One part a machine, 20 a year: the piece that lifts the wafer robot's wrist above its arm.

Heights are from the face of the wrist joint's hub. The hub has a spigot of 36 mm, 2 high, and four M4 threads on a 44 mm circle, at 45° to the hand's axis. On top goes the wrist housing, 64 mm wide, with a spigot of 54 mm, 2 high, and holes for M4 screws at (±24, ±24). The hand's flip axis is 35 mm above the housing's underside.

That height has two limits. A 300 mm wafer is flipped over the upper arm, whose cover lies 46 mm under the hub's face. And with the lift right down the hub's face is 867 mm above the floor, while the upturned hand, 1.9 mm higher than its axis, must get under a wafer at 994 mm.

Wires and a hose rise through the middle, tied to a bracket that two of the hub's screws hold; its corners lie on a 53.3 mm circle. The flip drive peaks at 3.3 N m.

The height comes first. To flip, a wafer needs 150 mm below the axis, so the riser must be over 150 - 46 - 35 = 69 mm. To get under the lowest wafer it must stay below 994 - 867 - 35 - 1.9 = 90 mm. I take 86: the wafer clears the arm by 17 mm, and the hand passes 4 mm under the wafer in its slot.

It is a hollow block, milled from 6061 and anodised. Both bores are cut from the top in one set-up, so the housing stands in line with the joint.

The 54 mm bore takes the housing's spigot and runs down to a floor 8 mm thick. It just admits the wires' bracket, and the heads of the hub's screws, 51 mm across in all.

Outside it is 64 mm square, flush with the housing's back and flanks. The sides are 5 mm thick at their thinnest, and the corners have the metal for four M4 threads, 12 mm deep.

The model, in FreeCAD:

```python
"""Wrist riser."""

import math
import FreeCAD as App
import Part
from FreeCAD import Vector


def grid(xs, ys):
    return [(x, y) for x in xs for y in ys]


def corners(x, y):
    return grid((-x, x), (-y, y))


def polar(r, angle):
    return r * math.cos(math.radians(angle)), r * math.sin(math.radians(angle))


def circle_of(n, d, start=0):
    return [polar(d / 2, start + 360 * k / n) for k in range(n)]


CLEAR = {3: 3.4, 4: 4.5, 5: 5.5, 6: 6.6}
LEAD_IN = 0.5
PILOT = 36
LINK_FLOOR = 8
HUB_SCREWS = circle_of(4, 44, 45)
WRIST_HALF = 32
RISER_H = 86
RISER_BORE = 54
RISER_SCREWS = corners(24, 24)
MIDDLE = [(0, 0)]


def pad(w, h, z0, z1, r):
    box = Part.makeBox(w, h, z1 - z0, Vector(-w / 2, -h / 2, z0))
    upright = [e for e in box.Edges if e.BoundBox.ZLength > (z1 - z0) / 2]
    return box.makeFillet(r, upright)


def holes(shape, d, z0, z1, at=MIDDLE):
    for x, y in at:
        shape = shape.cut(Part.makeCylinder(d / 2, abs(z1 - z0), Vector(x, y, min(z0, z1))))
    return shape


def bored(shape, d, mouth, floor, at=MIDDLE):
    """An H7 seat with a lead-in at its mouth."""
    shape = holes(shape, d, mouth, floor, at)
    inward = Vector(0, 0, 1 if floor > mouth else -1)
    for x, y in at:
        shape = shape.cut(Part.makeCone(d / 2 + LEAD_IN, d / 2, LEAD_IN, Vector(x, y, mouth), inward))
    return shape


part = pad(2 * WRIST_HALF, 2 * WRIST_HALF, 0, RISER_H, r=3)
part = bored(part, RISER_BORE, RISER_H, LINK_FLOOR)
part = bored(part, PILOT, 0, LINK_FLOOR)
part = holes(part, CLEAR[4], 0, LINK_FLOOR, HUB_SCREWS)
part = holes(part, 4, RISER_H - 12, RISER_H, RISER_SCREWS)

result = part.removeSplitter()
Part.show(result)
```
